This is the visible upper cover of a dress pocket knife: bright metal with fine lengthwise lines that never wear off. 20,000 a year.

Datum: middle of its back, z outward. It lies on a frame plate, within 63 x 14 mm, and may stand 3 mm high. The plate keeps 0.25 mm inside the cover's outline and clear of the closed corners, and has a slot 4.2 mm wide for the scissors' rivet, from a round end about (-2.17, 5.26) out to y = 7. Four pin ends, 3.2 mm across and 0.5 mm high, stick out of the plate at (-23, -4), (23, 4), (-6.98, 0.69) and (6.32, 0.48). The cover must sit true to them within 0.1 mm.

A gold band 4 mm wide crosses at x = 26.4. Its inside is an arc of 17.5 mm radius, 2.0 mm above the back, with legs at y = ±6.25 and 1 mm radii between. The leg at -6.25 runs down to z = -1.65, the other to the plate. A plaque 1 mm thick, an 11.7 x 2.6 mm bar with a six-sided end 3.8 mm across its corners, centres that end on (-18.5, 2.6) and runs from there toward -x.

Tools swing out at the corners by the first two pins. The other two corners should be closed down to z = -1.65. Fingernails need access along y = -7, from x = -17 to the band. Nothing may gum up the tools.

Lines that never wear off have to be solid metal, so this is 316 stainless, polished. Metal injection moulding gives the reeds, pockets and corner walls in one shot; milling them would cost far more at this volume. The reeds run lengthwise and open along the mould's pull.

There are eight: six at 1.75 mm pitch on a gentle crown 2.5 mm high, and two outer ones that join round the ends as a rim.

No screw shows, because epoxy holds the cover. It fills a bed 0.1 mm deep, inside a dry land 0.8 mm wide that keeps it from the tools. Beside the band's short leg the land is only 0.2 mm, but there the band's foot covers the plate for another 0.5 mm. Blind pockets 0.7 mm deep go over the pin ends. A round one of 3.3 mm at (23, 4) and a long one at (-23, -4) locate the cover within 0.05 mm; the other two are loose.

Band and plaque get seats with 0.1 mm at their sides for glue. Walls 1.7 mm thick, and 0.85 mm behind the band, close the two idle corners, and the nail side is cut back 0.5 mm.

The model, in CadQuery:

```python
"""Top scale."""

from math import cos, radians, sin, sqrt

import cadquery as cq

LENGTH, WIDTH, CORNER = 63, 14, 2.5
SCALE_T, CROWN_R = 2.5, 18
REEDS, REED_PITCH, REED_R, REED_END = 8, 1.75, 1.15, 0.3
RIM_H, RIM_W, RIM_R = 1.5, 2.1, 1  # the two outer reeds, which run on round the ends
RELIEF_X, RELIEF_DEPTH, RELIEF_R = -17, 0.5, 1  # nail relief along the blade's side
BAND_X, BAND_W, BAND_T = 26.4, 4, 1.25
STRAND_LIFT = 0.1
BAND_SUNK, BAND_SIDE_SUNK, BAND_SEAT_R = 0.5, 0.75, 1  # the band's groove
WALL, WALL_X, WALL_Y = 1.7, BAND_X - BAND_W / 2, 0.3  # walls close the two corners where no tool swings
PLAQUE_X, PLAQUE_Y, PLAQUE_L, PLAQUE_W, MEDAL_R = -18.5, 2.6, 11.7, 2.6, 1.9  # a bar with a six-sided end
PLAQUE_T, PLAQUE_PROUD = 1, 0.1
PLAQUE_Z = SCALE_T + PLAQUE_PROUD - PLAQUE_T
BOND, BED_LAND = 0.1, 0.8  # epoxy beside band and plaque, and in a bed in each scale's back, inside a dry land
SPRING_T = 1.15
LINER_T = 0.5
LINER_INSET, RIVET_GATE = 0.25, 4.2  # the liners have a gate for the scissor rivet
BREAK_R = 0.3  # corners of blanked outlines
BACK = SPRING_T + LINER_T  # from the middle of the handle to the back of a scale
MID = BACK + SCALE_T - BAND_SUNK + BAND_T + STRAND_LIFT
PIVOT_X, PIVOT_Y = 23, 4
PILOT_D = 3.3
POCKET_D = 3.7
POCKET_H = 0.7
SLANT = 2
BOSSES = ((-7, 0.45, 3.5), (6.3, 0.7, 3.3))


def turned(x, y, angle):
    a = radians(angle)
    return x * cos(a) - y * sin(a), x * sin(a) + y * cos(a)


PIVOTS = [(s * PIVOT_X, s * PIVOT_Y) for s in (-1, 1)]
SPRING_PINS = [turned(x, y, -SLANT) for x, y, _ in BOSSES]
RIVET_X = 25.2
RIVET_Y = -0.25
SCISSORS_SHUT = 177.7  # the scissors' angle when folded, which sets where their rivet lies
BOTTOM = (True, True, False)


def rounded_block(length, width, radius, height):
    return cq.Workplane().box(length, width, height, centered=BOTTOM).edges("|Z").fillet(radius)


def both_ends(shape):
    """The shape and its like at the other end of the handle."""
    return shape.union(shape.rotate((0, 0, 0), (0, 0, 1), 180))


def relief(inset=0, grow=0):
    return (
        cq.Workplane()
        .box(BAND_X - RELIEF_X + 2 * grow, 3 * RELIEF_R + 2 * grow, 2 * SCALE_T)
        .edges("|Z")
        .fillet(RELIEF_R + grow)
        .translate(((RELIEF_X + BAND_X) / 2, RELIEF_DEPTH + inset - WIDTH / 2 - 1.5 * RELIEF_R, 0))
    )


def corner_walls():
    corner = cq.Workplane().box(WIDTH, WIDTH, BACK, centered=False).translate((WALL_X, WALL_Y - WIDTH, 0))
    return (
        rounded_block(LENGTH, WIDTH, CORNER, BACK)
        .cut(rounded_block(LENGTH - 2 * WALL, WIDTH - 2 * WALL, CORNER - WALL, BACK))
        .intersect(both_ends(corner))
        .translate((0, 0, -BACK))
    )


def band_core(inset=0):
    """What lies inside a band half."""
    y, top, radius = WIDTH / 2 - BAND_SIDE_SUNK - inset, SCALE_T - BAND_SUNK, CROWN_R - BAND_SUNK
    z = top - radius + sqrt(radius**2 - y**2)
    return (
        cq.Workplane("YZ")
        .moveTo(-y, -BACK)
        .lineTo(-y, z)
        .threePointArc((0, top), (y, z))
        .lineTo(y, -BACK)
        .close()
        .extrude(BAND_W, both=True)
        .edges("|X")
        .filter(lambda e: e.Center().z > 0)
        .fillet(BAND_SEAT_R)
    )


def epoxy_bed():
    """The liner's outline, less a dry land along its edge and round the pivots."""
    inset = LINER_INSET + BED_LAND
    x, y = WALL_X - inset, WALL_Y + inset
    inner_x, inner_y = LENGTH / 2 - WALL - inset, WALL + inset - WIDTH / 2
    r = BREAK_R + BED_LAND
    wall = (
        cq.Workplane()
        .moveTo(x, -WIDTH / 2)
        .lineTo(x, inner_y - r)
        .tangentArcPoint((r, r))
        .lineTo(inner_x, inner_y)
        .lineTo(inner_x, y - r)
        .tangentArcPoint((r, r))
        .lineTo(LENGTH / 2, y)
        .lineTo(LENGTH / 2, -WIDTH / 2)
        .close()
        .extrude(BOND)
    )
    rivet_x, rivet_y = turned(RIVET_X, RIVET_Y, SCISSORS_SHUT)
    gate_w = RIVET_GATE + 2 * BED_LAND
    gate = (
        cq.Workplane()
        .center(PIVOT_X + rivet_x, PIVOT_Y + rivet_y + RIVET_GATE / 2)
        .slot2D(RIVET_GATE + gate_w, gate_w, 90)
        .extrude(BOND)
    )
    lands = cq.Workplane().pushPoints(PIVOTS).circle(POCKET_D / 2 + BED_LAND).extrude(BOND)
    return (
        rounded_block(LENGTH - 2 * inset, WIDTH - 2 * inset, CORNER - inset, BOND)
        .cut(both_ends(wall))
        .cut(relief(LINER_INSET, BED_LAND))
        .cut(gate)
        .cut(lands)
    )


def scale_pockets():
    """The bed for the epoxy, and blind pockets over the pins' ends: a round and a long one on the pivots locate the scale"""
    return (
        epoxy_bed()
        .union(cq.Workplane().pushPoints(SPRING_PINS).circle(POCKET_D / 2).extrude(POCKET_H))
        .union(cq.Workplane().pushPoints(PIVOTS[:1]).slot2D(POCKET_D, PILOT_D).extrude(POCKET_H))
        .union(cq.Workplane().pushPoints(PIVOTS[1:]).circle(PILOT_D / 2).extrude(POCKET_H))
    )


def reed():
    """A round bar with ball ends, along x."""
    end = LENGTH / 2 - REED_END
    x, d = end - REED_R, REED_R / sqrt(2)
    return (
        cq.Workplane("XZ")
        .moveTo(-end, 0)
        .threePointArc((-x - d, -d), (-x, -REED_R))
        .lineTo(x, -REED_R)
        .threePointArc((x + d, -d), (end, 0))
        .close()
        .revolve(360, (0, 0, 0), (1, 0, 0))
    )


def reeded_scale():
    """A scale with its back on z = 0 and its reeds upward."""
    groove = cq.Workplane().box(BAND_W + 2 * BOND, 2 * WIDTH, 2 * MID).cut(band_core(BOND))
    body = (
        rounded_block(LENGTH, WIDTH, CORNER, RIM_H)
        .cut(rounded_block(LENGTH - 2 * RIM_W, WIDTH - 2 * RIM_W, CORNER - RIM_W, RIM_H))
        .faces(">Z")
        .edges()
        .fillet(RIM_R)
    )
    body = body.union(
        cq.Workplane().box(LENGTH - 2 * RIM_R, WIDTH - 2 * RIM_R, RIM_H - RIM_R / 2, centered=BOTTOM)
    )
    for k in range(1, REEDS - 1):
        y = (k - (REEDS - 1) / 2) * REED_PITCH
        z = SCALE_T - CROWN_R + sqrt(CROWN_R**2 - y**2) - REED_R
        body = body.union(reed().translate((0, y, z)))
    below = cq.Workplane().box(2 * LENGTH, 2 * WIDTH, MID, centered=BOTTOM).translate((0, 0, -MID))
    return (
        body.cut(below)
        .union(corner_walls())
        .cut(relief())
        .cut(groove.translate((BAND_X, 0, 0)))
        .cut(scale_pockets())
    )


def plaque_pocket():
    """Room for the plaque, with epoxy all round it."""
    width = PLAQUE_W + 2 * BOND
    medal = (
        cq.Workplane()
        .polygon(6, 2 * (MEDAL_R + BOND / cos(radians(30))))
        .extrude(PLAQUE_T)
        .edges("|Z")
        .fillet(BREAK_R + BOND)
    )
    bar = (
        cq.Workplane()
        .center(-(PLAQUE_L + BOND) / 2, 0)
        .rect(PLAQUE_L + BOND, width)
        .extrude(PLAQUE_T)
        .edges("|Z and <X")
        .fillet(BREAK_R + BOND)
    )
    # the two inner corners, where the bar meets the medal
    return (
        medal.union(bar)
        .edges("|Z")
        .filter(lambda e: -MEDAL_R < e.Center().x < 0 and abs(e.Center().y) < width / 2 + BOND)
        .fillet(BREAK_R - BOND)
    )


result = reeded_scale().cut(plaque_pocket().translate((PLAQUE_X, PLAQUE_Y, PLAQUE_Z)))
```
